A plastic hood, 3 mm thick, keeps spilt concrete off the outlet of a concrete pump, and it needs something to be screwed to behind the hopper's sloping rear plate. The hood's top falls 9° to the rear, and its three M8 × 16 bolts, with 2 mm washers, sit 132 mm behind that plate's outer face, at 40, 190 and 340 mm to the right of the machine's centre line. Hood and spilt concrete weigh up to 350 N, acting about 280 mm behind the plate; the hood comes off for cleaning, and 40 machines a year need one such support each.

A flat shelf under the hood is enough. It is laser-cut from 8 mm mild steel S235 and welded by its front edge to the hopper at the hood's 9° fall, so that the plastic lies flat and isn't bent by its bolts.

The shelf is 380 mm wide, which leaves 40 mm beyond each outer bolt, and 162 mm deep, which leaves 30 mm behind the row. At the weld the moment is 350 N × 0.28 m = 98 N m. Across 380 × 8 mm that gives about 24 MPa.

The holes are tapped M8, so the hood comes off with one spanner and no nuts to hold from below. With 2 mm of washer and 3 mm of hood under its head, a 16 mm bolt passes right through the 8 mm of thread.

CAD program (build123d, mm):

```python
"""Flap ledge: the shelf under the hood.

x runs to the rear, down the hood's 9 degree fall; the welded edge, on the hopper plate's outer face, is at x = 17.5.
y runs to the right from the machine's centre line, and z = 0 is the upper face of the hood's top.
"""

import math
from build123d import *

ARC = "arc"  # marks a point that an arc passes through
ALL = (-9000, 9000)  # the span of a cut that goes right through
CUT = Mode.SUBTRACT
WAY = {"X": Vector(1, 0, 0), "Y": Vector(0, 1, 0), "Z": Vector(0, 0, 1)}


def sin(a):
    return math.sin(math.radians(a))


def tan(a):
    return math.tan(math.radians(a))


def grid(us, vs):
    return [(u, v) for u in us for v in vs]


def rect(us, vs, r=0):
    return [(us[0], vs[0], r), (us[1], vs[0], r), (us[1], vs[1], r), (us[0], vs[1], r)]


def corner(a, b, c, r):
    """Start, middle and end of the arc that rounds corner b."""
    u, v = (a - b).normalized(), (c - b).normalized()
    half = u.get_angle(v) / 2
    return b + u * (r / tan(half)), b + (u + v).normalized() * (r / sin(half) - r), b + v * (r / tan(half))


def outline(points):
    """A sketch through corners (u, v), rounded corners (u, v, r) and arcs (u, v, ARC)."""
    spots, path, edges = [Vector(p[0], p[1]) for p in points], [], []
    for k, p in enumerate(points):
        if len(p) > 2 and p[2] and p[2] != ARC:
            path += zip(corner(spots[k - 1], spots[k], spots[(k + 1) % len(spots)], p[2]), (False, True, False))
        else:
            path.append((spots[k], ARC in p))
    for k, (p, on_arc) in enumerate(path):
        q, next_on_arc = path[(k + 1) % len(path)]
        if on_arc:
            edges.append(Edge.make_three_point_arc(path[k - 1][0], p, q))
        elif not next_on_arc and (q - p).length > 1e-6:
            edges.append(Edge.make_line(p, q))
    return Face(Wire(edges))


def across(axis, at):
    """The sketch plane square to an axis; its coordinates are the other two, in the order x, y, z."""
    return {"X": Plane.YZ.offset(at), "Y": Plane.XZ.offset(-at), "Z": Plane.XY.offset(at)}[axis]


def slab(axis, span, *outlines, mode=Mode.ADD):
    extrude([across(axis, span[0]) * outline(o) for o in outlines], abs(span[1] - span[0]), dir=WAY[axis] * (span[1] - span[0]), mode=mode)


def block(xs, ys, zs, r=0, mode=Mode.ADD):
    slab("Z", zs, rect(xs, ys, r), mode=mode)


def discs(axis, span, d, places=((0, 0),), mode=Mode.ADD):
    rounds = [across(axis, span[0]) * Pos(u, v) * Face(Wire.make_circle(d / 2)) for u, v in places]
    extrude(rounds, abs(span[1] - span[0]), dir=WAY[axis] * (span[1] - span[0]), mode=mode)


def holes(axis, d, places=((0, 0),), span=ALL):
    discs(axis, span, d, places, CUT)


FLAP_T = 3
FLAP_BOLTS = grid([150], (40, 190, 340))

with BuildPart() as piece:
    block((17.5, 180), (0, 380), (-FLAP_T - 8, -FLAP_T))
    holes("Z", 8, FLAP_BOLTS)

result = piece.part
```
